Two of these knobs on a shower column choose the outlet and open the body jets. One turns 90° each way from off, the other 90° in one direction.

Heights run outward from the knob's open rim, which runs 1 mm clear of the mixer:
- Valve stem: 8 mm across, from 17 to 29 mm, with a flat 3 mm from the axis on its lower side when off.
- Round boss of the mixer inside the knob: 35.2 mm across at the rim, 34.4 mm at its end, 11 mm up.
- Nose of the valve: 18 mm across, up to 13 mm.

It should also:
- stay within the column's 55 mm width at any angle, centred on it;
- show its position at a glance and turn with soapy fingers;
- come off from the front side of the wall, with no fixing visible from there;
- match chrome.

Quantity: 10,000 a year.

Ten thousand a year pays for a die, so the knob is cast in zinc, then broached, drilled, tapped, polished and chrome plated.

A cup of 41 mm with a 2.2 mm wall goes over the mixer's boss with about 0.7 mm to spare at the rim. One rib reaches about 23 mm from the axis: it is grip and pointer in one, and stays inside the column's 27.5 mm half width.

The hub starts 17 mm inside, clear of the valve's nose, and holds 12 mm of the stem in a D-shaped socket with 0.06 mm play. The die needs draft, and 1° over 12 mm takes 0.2 mm a side, so the socket is cast a little small and broached parallel to size. The flat carries the turning force. A 12 mm long M4 grub screw presses on it from below, through a thickened web under the hub, and a 4.5 mm hole through the rib admits the key. From the front nothing shows.

Above the socket the hub is cored out, so that it doesn't become a thick lump that sinks.

The model, in OpenSCAD:

```openscad
// Flow knob.

$fn = 96;

M4 = [4, 0.7];
DRAFT = 1;
GRUB_L = 12;
KNOB_D = 41;
KNOB_L = 38;
POINTER = 23.5;
KNOB_WALL = 2.2;
HUB_D = 15;
STEM_D = 8;
STEM_FLAT = 3;
STEM_GRIP = 12;
STEM_PLAY = 0.06;
FLOW_HUB = 17;
GRUB_Z = 23;
eps = 0.01;

function polar(r, angle) = [r * cos(angle), r * sin(angle)];

// A round body that narrows upwards, with a fillet around its top.
module drafted(r, h, taper, fillet) {
    rotate_extrude()
        hull() {
            polygon([[0, 0], [r, 0], [0, h]]);
            translate([r - (h - fillet) * tan(taper) - fillet / cos(taper), h - fillet])
                circle(fillet);
        }
}

module knob_room() {
    translate([0, 0, -eps])
        drafted(KNOB_D / 2 - KNOB_WALL + eps * tan(DRAFT), KNOB_L - KNOB_WALL + eps, DRAFT, 0.8);
}

module cup() {
    tip_r = 2.5;
    shoulder = polar(KNOB_D / 2, 299);
    slope = atan2(POINTER + shoulder.y, shoulder.x);
    difference() {
        hull() {
            drafted(KNOB_D / 2, KNOB_L, 0.7, 0.6);
            translate([0, tip_r / cos(slope) - POINTER, 0])
                drafted(tip_r, KNOB_L, 0.7, 0.6);
        }
        knob_room();
    }
}

// A cup with a pointer rib below and a hub that begins so far inside it.
module knob(hub) {
    top = KNOB_L - 1;
    top_d = HUB_D + 0.6;
    end_d = top_d - 2 * (top - hub) * tan(DRAFT);
    root = 0.8;
    root_z = KNOB_L - KNOB_WALL - root;
    root_x = top_d / 2 - (top - root_z) * tan(DRAFT) + root / cos(DRAFT);
    steps = 24;

    cup();
    rotate_extrude()
        polygon(concat(
            [[0, hub], [end_d / 2, hub]],
            [for (i = [0:steps])
                [root_x, root_z] + polar(root, 180 - DRAFT - i * (90 - DRAFT) / steps)],
            [[root_x, top], [0, top]]
        ));
}

module stem_socket(hub, play = 0) {
    r = STEM_D / 2 + play;
    flat = STEM_FLAT + play;
    translate([0, 0, hub - eps])
        linear_extrude(STEM_GRIP + eps)
            intersection() {
                circle(r);
                translate([-r, -flat]) square(2 * r);
            }
}

module grub_pad() {
    height = KNOB_L - 1 - FLOW_HUB;
    inset = height * tan(DRAFT);
    corner = 2;
    translate([0, -9.3, FLOW_HUB])
        hull()
            for (x = [-1, 1], y = [-1, 1])
                translate([x * (8 / 2 - corner), y * (9 / 2 - corner), 0])
                    cylinder(h = height, r1 = corner - inset, r2 = corner);
}

module grub_thread() {
    translate([0, 0, GRUB_Z])
        rotate([90, 0, 0])
            cylinder(h = STEM_FLAT + GRUB_L, d = M4[0]);
}

module grub_access() {
    translate([0, -STEM_FLAT - GRUB_L, GRUB_Z])
        rotate([90, 0, 0])
            cylinder(h = POINTER - STEM_FLAT - GRUB_L, d = 4.5);
}

module flow_knob_casting() {
    difference() {
        union() {
            knob(FLOW_HUB);
            grub_pad(); // metal for the grub screw
        }
        translate([0, 0, FLOW_HUB])
            cylinder(h = KNOB_L - KNOB_WALL - FLOW_HUB, d1 = 5.2, d2 = 4.4);
        stem_socket(FLOW_HUB, STEM_PLAY);
    }
}

difference() {
    flow_knob_casting();
    grub_thread();
    grub_access();
}
```
